- Job: keep draughts off a checkweigher's load cell from behind. It stays on when the belt is changed.
- It joins two upright end sheets, whose outer faces are 629 mm apart, give or take 3 mm, as they hang on a welded stand. Each has two M5 nuts in it, at 580 and 665 mm above the floor. Depths below are from the line of these nuts.
- The end sheets reach 18.5 mm behind the line.
- The stand's side rails pass underneath, with their tops at 550 mm above the floor.
- In front, the weighed conveyor's drive guard comes to within 47 mm of the line. Nothing may touch it.
- Behind, a control column begins at 62.5 mm. Cable bundles up to 11 mm thick are tied to the shield's back, on three M4 studs that are welded to it afterwards.
- Stay below the belt's top, at 780 mm.
- Load: cables and daily wiping with damp cloths.
- Yearly need: 200.

Only cables and cleaning cloths load this shield, so it can be thin, with its top and side edges folded. The lower edge stays flat and is springy: a push of 20 N at its middle bends it in by some 20 mm, but the drive guard is 68 mm away. I laser cut it from 1 mm 304 stainless, bend it to a pan and brush it, which also breaks the cut outline by 0.2 mm for the cleaners' hands.

- **Width 631 mm:** the two side flanges lie directly on the end sheets' outer faces, 629 apart. Where the stand is 3 mm wider or narrower, the thin sheets give by 1.5 mm a side. Four 5.5 mm holes take the M5 screws. Screws suit it, as it stays on at belt changes.
- **Depth:** the back face stands 22.5 mm behind the screws. It clears the end sheets' rear edges by 3 mm and leaves 40 mm to the column for the cables.
- **Height:** it runs from 552 to 772 mm. The lower edge passes 2 mm over the side rails, and the upper one stays 8 mm below the belt's top.
- **Top lip:** 35 mm deep, it stiffens the long edge and covers part of the gap. It still keeps 34 mm from the drive guard.

The model, in CadQuery:

```python
"""Rear shield."""

import cadquery as cq

CLEAR = {3: 3.4, 4: 4.5, 5: 5.5, 6: 6.6, 8: 9, 16: 17}
RIVET_NUT = {5: (7, 10, 1, 5.6, 1.3, 5.5), 8: (11, 16, 1.5, 9, 1.9, 8)}  # hole, head, head height, neck's bore, collar, thread
SEAT_5 = RIVET_NUT[5][2]
SHEET_BREAK = 0.2  # brushed off the cut edges that a hand meets, on sheets too large for the tumbler
TUBE = 40
STAND_W = 625
STAND_D = 780
STAND_Y0 = -308
STAND_Z1 = 550
STAND_Y1 = STAND_Y0 + STAND_D
LEG_YS = (STAND_Y0 + TUBE / 2, STAND_Y1 - TUBE / 2)
SHIELD_T = 1
SHIELD_R = 2
SHIELD_Z1 = 772
SHIELD_SIDE = 33
REAR_LIP = 35
FRONT_SHIELD_Y = STAND_Y0 - 2.5
REAR_SHIELD_Z0 = STAND_Z1 + 2
END_SHIELD_T = 1
END_SHIELD_X = STAND_W / 2 + SEAT_5 + END_SHIELD_T  # outer face
SHIELD_X = END_SHIELD_X + SHIELD_T
SHIELD_SCREW_IN = LEG_YS[0] - FRONT_SHIELD_Y
UPPER_SCREW_Z = 665
REAR_SCREW_ZS = (580, UPPER_SCREW_Z)


def shield(z0, lip, half):
    """A pan with its face on y = 0 and its top at z = 0, folded toward +y."""
    t, bend, low = SHIELD_T, SHIELD_R + SHIELD_T, z0 - SHIELD_Z1
    pan = (
        cq.Workplane("YZ", origin=(-half, 0, 0))
        .moveTo(lip, 0)
        .lineTo(bend, 0)
        .tangentArcPoint((0, -bend), relative=False)
        .lineTo(0, low)
        .lineTo(t, low)
        .lineTo(t, -bend)
        .tangentArcPoint((bend, -t), relative=False)
        .lineTo(lip, -t)
        .close()
        .extrude(2 * half)
    )
    # a slit parts the lip from each side flange
    slits = (
        cq.Workplane("XY", origin=(0, 0, low - bend))
        .pushPoints([(-half, 0), (half, 0)])
        .box(2 * bend, 2 * bend, -low, centered=(True, True, False))
    )
    sides = (
        cq.Workplane("XY", origin=(0, 0, low))
        .moveTo(-half, SHIELD_SIDE)
        .lineTo(-half, bend)
        .tangentArcPoint((-half + bend, 0), relative=False)
        .lineTo(half - bend, 0)
        .tangentArcPoint((half, bend), relative=False)
        .lineTo(half, SHIELD_SIDE)
        .lineTo(half - t, SHIELD_SIDE)
        .lineTo(half - t, bend)
        .tangentArcPoint((half - bend, t), relative=False)
        .lineTo(-half + bend, t)
        .tangentArcPoint((-half + t, bend), relative=False)
        .lineTo(-half + t, SHIELD_SIDE)
        .close()
        .extrude(-low - bend - t)
    )
    return pan.cut(slits).union(sides)


blank = shield(REAR_SHIELD_Z0, REAR_LIP, SHIELD_X)
screws = (
    cq.Workplane("YZ", origin=(-SHIELD_X, 0, 0))
    .pushPoints([(SHIELD_SCREW_IN, z - SHIELD_Z1) for z in REAR_SCREW_ZS])
    .circle(CLEAR[5] / 2)
    .extrude(2 * SHIELD_X)
)
pan = blank.cut(screws)

# Breaks the outline on both skins. Holes stay square, and so do the roots of slits.
result = (
    pan.faces("%PLANE")
    .filter(lambda face: face.Area() < 1000)  # the cut faces; the flat skins are far larger
    .edges()
    .filter(lambda side: side.Length() > 1.2 * SHIELD_T)
    .chamfer(SHEET_BREAK)
)
```
